Two of these cores stand end to end in the middle of a pool robot's floor brush, each driven from its own side. They may turn at different speeds, so a loose 10 x 40 mm pin must keep them in line where they meet. Take that meeting plane as datum. A 12 mm drive shaft comes in from the other end and reaches to 95 mm. A 3 x 32 mm spring pin through the shaft at 111.3 mm passes on up to 1 N m. The arm that carries the shaft has its face at 144.5 mm.

The core holds nylon tufts, 4 mm thick and stapled in 6 mm deep, which sweep a 77.6 mm circle over tiles at about 136 rpm. They should leave no unbrushed stripe along the tufted length. It works in chlorinated water. Yearly need: 400.

The core has to hold staples, run on a wet pin and be cheap to drill, so I turn it from acetal rod, 36 mm across. A tuft hole 6 mm deep still leaves 6 mm of plastic over the shaft's bore.

There are twelve rows of tufts at a pitch of 7.4 mm. Every other row is shifted by half a pitch, so the gaps of one row are swept by the next. Six tufts are left out round the cross pin, which leaves 210. An indexing jig places the holes.

The meeting end has a 10.2 mm bore, 20.7 mm deep, which ends 21 mm from the meeting plane, so half the pin floats in each core. The face is set back 0.3 mm, which leaves 0.6 mm between the two. At the arm the core steps down to a 22 mm boss that ends at 144 mm, so only a small ring can rub. At 1 N m the cross pin presses the plastic with about 1.5 MPa.

CAD program (build123d, mm):

```python
"""Centre brush core."""

import math
from collections import namedtuple
from build123d import *

X, Y, Z = Vector(1, 0, 0), Vector(0, 1, 0), Vector(0, 0, 1)
CORE_R = 18
BRUSH_SHAFT_D = 12
BRUSH_SHAFT_IN = 95
CENTRE_L = 144
CORE_PINS_X = (111.3, 168.5)
TUFT_D, TUFT_DEPTH = 4, 6
COARSE = {3: 0.5, 4: 0.7, 5: 0.8, 6: 1, 8: 1.25, 10: 1.5}
Bore = namedtuple("Bore", "at along d depth thread pitch")


def on(at, up, x=None):
    """A place whose z points along up."""
    return Plane(at, x_dir=x, z_dir=up).location


def polar(radius, angle):
    return radius * math.cos(math.radians(angle)), radius * math.sin(math.radians(angle))


def bores(points, along, d, depth, thread=0, pitch=None):
    """Holes of diameter d from these points; with thread they are tapped that deep."""
    return [Bore(Vector(p), Vector(along), d, depth, thread, (pitch or COARSE[d]) if thread else 0) for p in points]


def drill(holes):
    """Cuts holes into the part that is being built."""
    cuts = [(h, h.d - h.pitch, h.depth) for h in holes if h.thread < h.depth] + [(h, h.d, h.thread) for h in holes if h.thread]
    add([Solid.make_cylinder(d / 2, depth, Plane(h.at, z_dir=h.along)) for h, d, depth in cuts], mode=Mode.SUBTRACT)


def outline(corners, plane=Plane.XY):
    """A face on that plane from a profile, with its corners rounded or chamfered."""
    spans = []
    for before, (u, v, *size), after in zip(corners[-1:] + corners, corners, corners[1:] + corners[:1]):
        here, size = Vector(u, v), size[0] if size else 0
        back, ahead = ((Vector(*p[:2]) - here).normalized() for p in (before, after))
        half = math.radians(back.get_angle(ahead)) / 2
        leg = size / math.tan(half) if size > 0 else -size
        middle = here + (back + ahead).normalized() * (size / math.sin(half) - size) if size > 0 else None
        spans.append((here + back * leg, middle, here + ahead * leg))
    edges = []
    for (start, middle, end), (onward, _, _) in zip(spans, spans[1:] + spans[:1]):
        if (end - start).length > 1e-6:
            edges.append(Edge.make_line(start, end) if middle is None else Edge.make_three_point_arc(start, middle, end))
        if (onward - end).length > 1e-6:
            edges.append(Edge.make_line(end, onward))
    face = Face(Wire(edges))
    return plane * (face if face.normal_at().Z > 0 else -face)


def section(profile):
    """The half section (radius, z) of a round piece."""
    return outline(profile, Plane.XZ)


def key_floor(key):
    return key.shaft_d / 2 - (key.size + 1) / 2


def key_seat(key):
    return on((key_floor(key), 0, key.z), X, Z)


def cut_keyway(key):
    with BuildSketch(Plane(key_seat(key))) as slot:
        SlotOverall(key.length, key.size)
    extrude(slot.sketch, key.size, mode=Mode.SUBTRACT)


def tuft_holes(rows, count, first, pitch, lean=0):
    """Holes for staggered rows of tufts on a core; lean splays them toward its end."""
    holes = []
    for row in range(rows):
        out = Vector(*polar(1, 360 * (row + 0.5) / rows))
        along = out * -math.cos(math.radians(lean)) - Z * math.sin(math.radians(lean))
        extra = TUFT_D / 2 * math.tan(math.radians(lean))
        holes += bores([out * CORE_R + Z * (first + pitch * (k + row % 2 / 2)) - along * extra for k in range(count)], along, TUFT_D, TUFT_DEPTH + extra)
    return holes


def cross_pin(z, radius):
    return bores([(0, radius, z)], -Y, 3, 2 * radius)


PILOT_D, PILOT_L = 10, 40
CENTRE_TUFTS = [h for h in tuft_holes(12, 18, 4, 7.4) if math.hypot(h.at.X, h.at.Z - CORE_PINS_X[0]) > 6.5]
SHAFT_SEAT = BRUSH_SHAFT_D / 2
CENTRE_CORE = [(PILOT_D / 2 + 0.1, 0.3, -0.5), (CORE_R, 0.3, -0.5), (CORE_R, CENTRE_L - 4, -0.5), (SHAFT_SEAT + 5, CENTRE_L - 4), (SHAFT_SEAT + 5, CENTRE_L, -0.5), (SHAFT_SEAT, CENTRE_L, -0.5), (SHAFT_SEAT, BRUSH_SHAFT_IN - 2),
               (0, BRUSH_SHAFT_IN - 2), (0, PILOT_L / 2 + 1), (PILOT_D / 2 + 0.1, PILOT_L / 2 + 1)]
CENTRE_PIN = cross_pin(CORE_PINS_X[0], CORE_R)
profile = CENTRE_CORE
holes = CENTRE_TUFTS + CENTRE_PIN
keys = ()

with BuildPart() as piece:
    revolve(section(profile), Axis.Z)
    if holes:
        drill(holes)
    for key in keys:
        cut_keyway(key)

result = piece.part
```
